- Job: glossy top cover of a palm-sized camera quadcopter, with no screws seen from above.
- Datum: table under the craft's centre, z up, nose toward -y; mm.
- Circuit board: top z 13.3; edge 4.45 round each motor (4.65 at the outer tip), concave 14 radius flanks 10.3 from centre. A notch at the nose, 10.7 wide and back to y -8.85, lets the two shells meet at z 12.9.
- Motors: 6 diameter, axes (±16, ±16), top faces z 17.8; they must not climb out under 0.09 N of lift.
- Propellers: 3.2 hubs reach down to z 19.9; blades and skirts stay above z 22.3.
- Lower shell: a latch bar round each motor's outer side, inner radius 4.7, underside z 14.25. 1.2 screws at (±10.8, ±10.8), tips z 16.8.
- Camera: 4.4 barrel, axis z 12.9, y -13.6 to -10.9; 4.8 square holder behind, to y -9.8 with its stiffener; a 3 wide flex climbs from it at 45 degrees to the video board.
- Video board: parts up to z 17.6, 0.9 W; lamp below (-5.2, 6.9).
- Switch lever: -x side, sweeps 2.8 along y, just above the board.
- Yearly need: 100,000. Falls of 1 m.

Gloss comes straight from a polished mould in ABS, and 100,000 a year carries the tool. The wall is 0.95 mm. It thins to 0.7 mm over the screws' pilots, and to 0.55 mm round the top of each motor, where 11 mm² still carry the 0.09 N of lift at under 0.01 MPa.

The crown is 20.8 mm high at the centre and falls toward the arms, which keeps it under the blades and over the video board. A collar over each motor ends at 19.9 mm. Its inner lip lies at 18.0 mm, 0.2 mm above the can, so the motor cannot climb out. The 4.6 mm hole clears the hub.

At each corner a lip 0.6 mm high reaches 5 mm from the motor axis and snaps 0.3 mm under the latch bar. It holds the cover while the craft is turned over for its screws. These form their threads in 0.95 mm pilots, 4 mm deep, which leaves 0.5 mm beyond their tips.

Half the camera's nose is moulded on, with two crush ribs for the barrel. An 11 x 2.1 mm toothed vent at the rear lets warm air out, a 1 mm hole shows the lamp, and a notch frees the switch.

CAD program (FreeCAD, mm):

```python
"""Canopy."""

import math
import FreeCAD as App
import Part
from FreeCAD import Vector

MOTOR_XY = 16
ARM = MOTOR_XY * math.sqrt(2)
SEAM = 12.9  # middle of the circuit board, and axis of the lens
BOARD_T = 0.8
BOARD_TOP = SEAM + BOARD_T / 2
WALL = 0.95
DRAFT = 1
WAIST = 10.3  # centre to the deepest point of each flank
FLANK_R = 14
STAR_R = 21.5  # the arms end inside the pods
BLEND_R, BLEND_SINK = 1.5, 0.02  # between pod and arm, on both shells and the board; its edges end just under their faces
CROWN = [(0, 20.8), (7, 20.15), (12, 18.8), (15, 18.1), (18, 17.75), (STAR_R, 17.65)]  # radius, height
FACET_AT, FACET_R, FACET_Z = 28.2, 18, 17  # the 45 degree crescent over each flank: its axis, and its radius at that height
CREASE_R, EAVE_R = 0.3, 0.8  # the crescent's upper and lower edge
POD_R = 4.45
SHOULDER_R, SHOULDER_Z = 4.1, 17.55
COLLAR_R, COLLAR_Z, COLLAR_HOLE_D = 3.6, 19.9, 4.6
LIP_R, LIP_CURVE_R, LIP_H = 5, 3.4, 0.6  # a crescent that snaps 0.3 under the lower shell's latch bar
LAMP_AT, LAMP_HOLE_D = (-5.2, 6.9), 1
REAR_VENT_W, REAR_VENT_H = 11, 2.1
TOOTH_W, TOOTH_H, TOOTH_PITCH = 1.5, 0.6, 2.7
SWITCH_NOTCH_W, SWITCH_NOTCH_H = 4.6, 1.6
NOSE_R, NOSE_Y, NOSE_EDGE_R = 3.5, -13.1, 1
PAD_W, PAD_Y, PAD_BACK_Y = 7.5, -11.4, -9
PAD_UP, PAD_DOWN, PAD_CORNER_R = 3.7, 3.6, 0.3
TONGUE_W = 10.2  # beside the nose the two shells meet, in a notch of the board
CUP_Z = 5.8
SCREW_XY = 10.8
SCREW_D = 1.2
PILOT_D = 0.95
PILOT_DEPTH = 4
MOTOR_L = 12
MOTOR_Z = CUP_Z + MOTOR_L
MOTOR_SEAT_D = 6.1
MOTOR_END_PLAY = 0.2
LENS_Y = -13.6
BARREL_D = 4.4
HOLDER_W, HOLDER_Y, HOLDER_L, HOLDER_R = 4.8, -10.9, 0.8, 0.5
NECK_W = 3
FLEX_T = 0.1
STIFFENER_T = 0.2
CAMERA_BACK_Y = HOLDER_Y + HOLDER_L + FLEX_T + STIFFENER_T
CAMERA_PLAY, LEAD_IN = 0.05, 0.3  # round the holder
BARREL_PLAY, CAMERA_CRUSH, CAMERA_RIB_R, CAMERA_RIB_ANGLE = 0.1, 0.04, 0.4, 35  # two ribs in each half of the nose squeeze the barrel when the shells close
SLOPE = math.tan(math.radians(DRAFT))
Z_DIR = Vector(0, 0, 1)


def polar(shape, radius, start=0):
    """Four copies of a shape round z, turned to face outward."""
    moved = shape.translated(Vector(radius, 0, 0))
    return [moved.rotated(Vector(0, 0, 0), Z_DIR, start + 90 * i) for i in range(4)]


def pods(shape):
    return polar(shape, ARM, 45)


def screw_places(shape):
    return [shape.translated(Vector(x, y, 0)) for x in (-SCREW_XY, SCREW_XY) for y in (-SCREW_XY, SCREW_XY)]


def rounded(before, corner, after, radius):
    """Start, middle and end of the arc that rounds a corner between two straight lines."""
    a = (before - corner).normalize()
    b = (after - corner).normalize()
    half = a.getAngle(b) / 2
    reach = radius / math.tan(half)
    middle = (a + b).normalize() * (radius / math.sin(half) - radius)
    return [corner + a * reach, corner + middle, corner + b * reach]


def turned(points):
    """A solid of revolution about z through (radius, height) points."""
    section = [Vector(r, 0, z) for r, z in points]
    return Part.Face(Part.makePolygon(section + section[:1])).revolve(Vector(0, 0, 0), Z_DIR, 360)


def outline(width, length, z, at, radius):
    """A rectangle round a point, with rounded corners if it has a radius."""
    corners = [Vector(at[0] + i * width / 2, at[1] + j * length / 2, z) for i, j in ((-1, -1), (1, -1), (1, 1), (-1, 1))]
    if not radius:
        return Part.makePolygon(corners + corners[:1])
    arcs = [rounded(corners[i - 1], corners[i], corners[(i + 1) % 4], radius) for i in range(4)]
    edges = []
    for arc, following in zip(arcs, arcs[1:] + arcs[:1]):
        edges += [Part.Arc(*arc).toShape(), Part.makeLine(arc[2], following[0])]
    return Part.Wire(edges)


def tapered(width, length, z0, z1, at=(0, 0), radius=0, taper=DRAFT):
    """A block that has this size at z0 and narrows toward z1."""
    inset = abs(z1 - z0) * math.tan(math.radians(taper))
    start = outline(width, length, z0, at, radius)
    end = outline(width - 2 * inset, length - 2 * inset, z1, at, radius - inset if radius else 0)
    return Part.makeLoft([start, end], True, True)


def pod_blends(rows):
    """The blends on both sides of a pod, lofted through rows of (height, pod's radius, flank's axis from the centre, flank's radius, blend's radius)."""
    sections = []
    for z, pod_r, flank_at, flank_r, radius in rows:
        axis = Vector(flank_at * math.cos(math.pi / 4) - ARM, flank_at * math.sin(math.pi / 4), 0)
        to_pod, to_axis = pod_r - BLEND_SINK + radius, flank_r + BLEND_SINK - radius
        angle = math.acos((to_pod ** 2 + axis.Length ** 2 - to_axis ** 2) / (2 * to_pod * axis.Length))
        angle += math.atan2(axis.y, axis.x)
        way = Vector(math.cos(angle), math.sin(angle), 0)
        centre = way * to_pod
        inward, outward = way * -1, (centre - axis).normalize()
        centre = centre + Vector(0, 0, z)
        start, end = centre + inward * radius, centre + outward * radius
        arc = Part.Arc(start, centre + (inward + outward).normalize() * radius, end).toShape()
        back = Part.makePolygon([end, end + outward * 0.5, start + inward * 0.5, start])
        sections.append(Part.Wire([arc] + back.Edges))
    blend = Part.makeLoft(sections, True, False)
    return blend.fuse(blend.mirror(Vector(0, 0, 0), Vector(0, 1, 0)))


def dome(inset=0.0):
    """The four-armed body of the canopy, or the room that lies inset inside it."""
    base = BOARD_TOP - (1 if inset else 0)
    lean = 2 * SLOPE
    points = [Vector(r, 0, z - inset) for r, z in CROWN]
    crown = Part.BSplineCurve()
    crown.interpolate(Points=points, InitialTangent=Vector(1, 0, 0), FinalTangent=Vector(1, 0, 0))
    rest = Part.makePolygon([points[-1], Vector(STAR_R, 0, base), Vector(0, 0, base), points[0]])
    body = Part.Face(Part.Wire([crown.toShape()] + rest.Edges)).revolve(Vector(0, 0, 0), Z_DIR, 360)
    flank = Part.makeCone(FLANK_R + inset - 2 * lean, FLANK_R + inset + 8 * lean, 10, Vector(0, 0, BOARD_TOP - 2))
    body = body.cut(polar(flank, WAIST + FLANK_R))
    facet = FACET_R + inset * math.sqrt(2)
    crescent = Part.makeCone(facet - 5, facet + 5, 10, Vector(0, 0, FACET_Z - 5))
    return body.cut(polar(crescent, FACET_AT)).removeSplitter()


def nose_half(way):
    """Half of the camera's nose with its square pad and the tongue beside it: way 1 on the canopy, -1 on the lower shell."""
    back_y = PAD_Y + 0.5
    front, corner = Vector(0, NOSE_Y, SEAM), Vector(NOSE_R, NOSE_Y, SEAM)
    side, back = Vector(NOSE_R, back_y, SEAM), Vector(0, back_y, SEAM)
    arc = rounded(front, corner, side, NOSE_EDGE_R)
    section = Part.Wire(
        Part.makePolygon([back, front, arc[0]]).Edges
        + [Part.Arc(*arc).toShape()]
        + Part.makePolygon([arc[2], side, back]).Edges
    )
    nose = Part.Face(section).revolve(Vector(0, 0, SEAM), Vector(0, -way, 0), 180)

    pad = tapered(PAD_W, PAD_BACK_Y - PAD_Y, SEAM, SEAM + (PAD_UP if way > 0 else -PAD_DOWN), (0, (PAD_Y + PAD_BACK_Y) / 2), PAD_CORNER_R)
    if way > 0:
        pad = pad.makeFillet(PAD_CORNER_R / 2, [e for e in pad.Edges if e.CenterOfMass.z > SEAM + PAD_UP - 0.01])

    axis = Vector(0, -WAIST - FLANK_R, SEAM)
    tongue = Part.makeCylinder(FLANK_R + WALL, BOARD_T / 2, axis, Vector(0, 0, way))
    tongue = tongue.cut(Part.makeCylinder(FLANK_R, BOARD_T / 2, axis, Vector(0, 0, way)))
    tongue = tongue.common(Part.makeBox(TONGUE_W, 6, 2, Vector(-TONGUE_W / 2, -WAIST - 3, SEAM - 1)))
    return nose.fuse([pad, tongue]).removeSplitter()


def camera_seat(way):
    """Half of the bore with its crush ribs, and of the holder's pocket, whose two shoulders take a knock on the lens by the holder's rim."""
    side, length, middle = HOLDER_W + 2 * CAMERA_PLAY, CAMERA_BACK_Y - HOLDER_Y + 2 * CAMERA_PLAY, (0, (HOLDER_Y + CAMERA_BACK_Y) / 2)
    forward = Vector(0, -1, 0)
    bore = Part.makeCylinder(BARREL_D / 2 + BARREL_PLAY, HOLDER_Y - LENS_Y, Vector(0, HOLDER_Y, SEAM), forward)
    rib_at = BARREL_D / 2 - CAMERA_CRUSH + CAMERA_RIB_R
    ribs = []
    for degrees in (way * 90 - CAMERA_RIB_ANGLE, way * 90 + CAMERA_RIB_ANGLE):
        angle = math.radians(degrees)
        place = Vector(rib_at * math.cos(angle), HOLDER_Y, SEAM + rib_at * math.sin(angle))
        ribs.append(Part.makeCylinder(CAMERA_RIB_R, HOLDER_Y - NOSE_Y - 0.5, place, forward))
    bore = bore.cut(ribs)

    end = SEAM + way * side / 2
    pocket = tapered(side + 0.05, length + 0.05, SEAM, end, middle, taper=DRAFT / 2)
    pocket = pocket.makeFillet(HOLDER_R - 0.1, [e for e in pocket.Edges if abs(e.CenterOfMass.z - end) < 0.01 and abs(e.CenterOfMass.x) > 1])
    mouth = tapered(side + LEAD_IN + 0.05, length + LEAD_IN + 0.05, SEAM, SEAM + way * 2 * LEAD_IN, middle, taper=20)

    # between the shoulders; in the canopy it rises with the flex
    front, back, roof = middle[1], PAD_BACK_Y + 0.3, SEAM + way * (side / 2 - 0.1)
    half = NECK_W / 2 + 0.2
    points = [(front, SEAM), (back, SEAM), (back, roof + (back - front) * (way > 0)), (front, roof), (front, SEAM)]
    neck = Part.Face(Part.makePolygon([Vector(-half, y, z) for y, z in points])).extrude(Vector(2 * half, 0, 0))
    return bore.fuse([pocket, mouth, neck]).removeSplitter()


def canopy_pod():
    wall_r, round_r = 40, 0.25
    foot, shoulder = Vector(POD_R, 0, BOARD_TOP), Vector(SHOULDER_R, 0, SHOULDER_Z)
    chord = shoulder - foot
    out = Vector(chord.z, 0, -chord.x).normalize()
    wall_centre = (foot + shoulder) * 0.5 - out * math.sqrt(wall_r ** 2 - (chord.Length / 2) ** 2)

    # the round between the bulging wall and the flat shoulder
    round_z = SHOULDER_Z - round_r
    round_x = wall_centre.x + math.sqrt((wall_r - round_r) ** 2 - (round_z - wall_centre.z) ** 2)
    centre = Vector(round_x, 0, round_z)
    side = (centre - wall_centre).normalize()
    wall_top, flat = centre + side * round_r, centre + Z_DIR * round_r
    wall_middle = wall_centre + ((foot - wall_centre) + (wall_top - wall_centre)).normalize() * wall_r

    collar_foot, top = Vector(COLLAR_R, 0, SHOULDER_Z), Vector(0, 0, COLLAR_Z)
    collar = rounded(collar_foot, Vector(COLLAR_R - 0.05, 0, COLLAR_Z), top, round_r)
    section = Part.Wire(
        [
            Part.Arc(foot, wall_middle, wall_top).toShape(),
            Part.Arc(wall_top, centre + (side + Z_DIR).normalize() * round_r, flat).toShape(),
        ]
        + Part.makePolygon([flat, collar_foot, collar[0]]).Edges
        + [Part.Arc(*collar).toShape()]
        + Part.makePolygon([collar[2], top, Vector(0, 0, BOARD_TOP), foot]).Edges
    )
    pod = Part.Face(section).revolve(Vector(0, 0, 0), Z_DIR, 360)
    lip = Part.makeCone(LIP_CURVE_R + LIP_H * SLOPE, LIP_CURVE_R, LIP_H, Vector(LIP_R - LIP_CURVE_R, 0, BOARD_TOP))
    return pod.fuse(lip).removeSplitter()


def canopy_blends():
    """Up the flank, and dying out where the crescent begins."""
    return pod_blends([(BOARD_TOP + h, POD_R - drop, WAIST + FLANK_R, FLANK_R + 2 * h * SLOPE, radius) for h, drop, radius in ((0, 0, BLEND_R), (1, 0.045, BLEND_R - 0.2), (1.9, 0.1, 0.6))])


def canopy_bore():
    """A funnel that leads the motor into its seat, the lip that holds it down, and the hole for the shaft."""
    seat, mouth, hole, lip = MOTOR_SEAT_D / 2, POD_R - WALL, COLLAR_HOLE_D / 2, MOTOR_Z + MOTOR_END_PLAY
    return turned([(0, BOARD_TOP - 1), (mouth + 0.1, BOARD_TOP - 1), (seat + 0.02, SHOULDER_Z - 0.8), (seat, lip), (hole + 0.04, lip), (hole, COLLAR_Z), (0, COLLAR_Z)])


def canopy_openings():
    """The notch for the switch's lever and the toothed vent at the rear."""
    notch = tapered(3, SWITCH_NOTCH_W, BOARD_TOP, BOARD_TOP + SWITCH_NOTCH_H, (-WAIST, 0), taper=3)
    vent = tapered(REAR_VENT_W, 4, BOARD_TOP, BOARD_TOP + REAR_VENT_H, (0, WAIST), taper=3)
    teeth = [
        Part.makeBox(TOOTH_W, 5, 1, Vector((i - 1.5) * TOOTH_PITCH - TOOTH_W / 2, WAIST - 2.5, BOARD_TOP + REAR_VENT_H - TOOTH_H))
        for i in range(4)
    ]
    return [notch, vent.cut(teeth)]


canopy = dome()
eaves = [e for e in canopy.Edges if e.Length > 8 and BOARD_TOP + 1 < e.CenterOfMass.z < FACET_Z + 0.5]
canopy = canopy.makeFillet(EAVE_R, eaves)
creases = [e for e in canopy.Edges if e.Length > 8 and e.CenterOfMass.z > FACET_Z + 0.5]
canopy = canopy.makeFillet(CREASE_R, creases)
canopy = canopy.fuse(pods(canopy_pod())).removeSplitter()
canopy = canopy.fuse(pods(canopy_blends())).removeSplitter()
canopy = canopy.cut(dome(WALL))
canopy = canopy.cut(pods(canopy_bore())).removeSplitter()
canopy = canopy.fuse(nose_half(1)).removeSplitter()
canopy = canopy.cut(camera_seat(1)).removeSplitter()

# screw bosses
boss = turned([(0, BOARD_TOP), (PILOT_D / 2 + WALL, BOARD_TOP), (PILOT_D / 2 + WALL + 0.08, COLLAR_Z), (0, COLLAR_Z)])
room = dome(WALL / 2)
canopy = canopy.fuse([b.common(room) for b in screw_places(boss)]).removeSplitter()

# pilot holes with a lead-in
pilot = turned([(0, BOARD_TOP), (SCREW_D / 2 + 0.1, BOARD_TOP), (PILOT_D / 2, BOARD_TOP + 0.25), (PILOT_D / 2, BOARD_TOP + PILOT_DEPTH), (0, BOARD_TOP + PILOT_DEPTH)])
canopy = canopy.cut(screw_places(pilot))
canopy = canopy.cut(canopy_openings())
canopy = canopy.cut(Part.makeCylinder(LAMP_HOLE_D / 2, 4, Vector(*LAMP_AT, FACET_Z)))

result = canopy.removeSplitter()
Part.show(result)
```
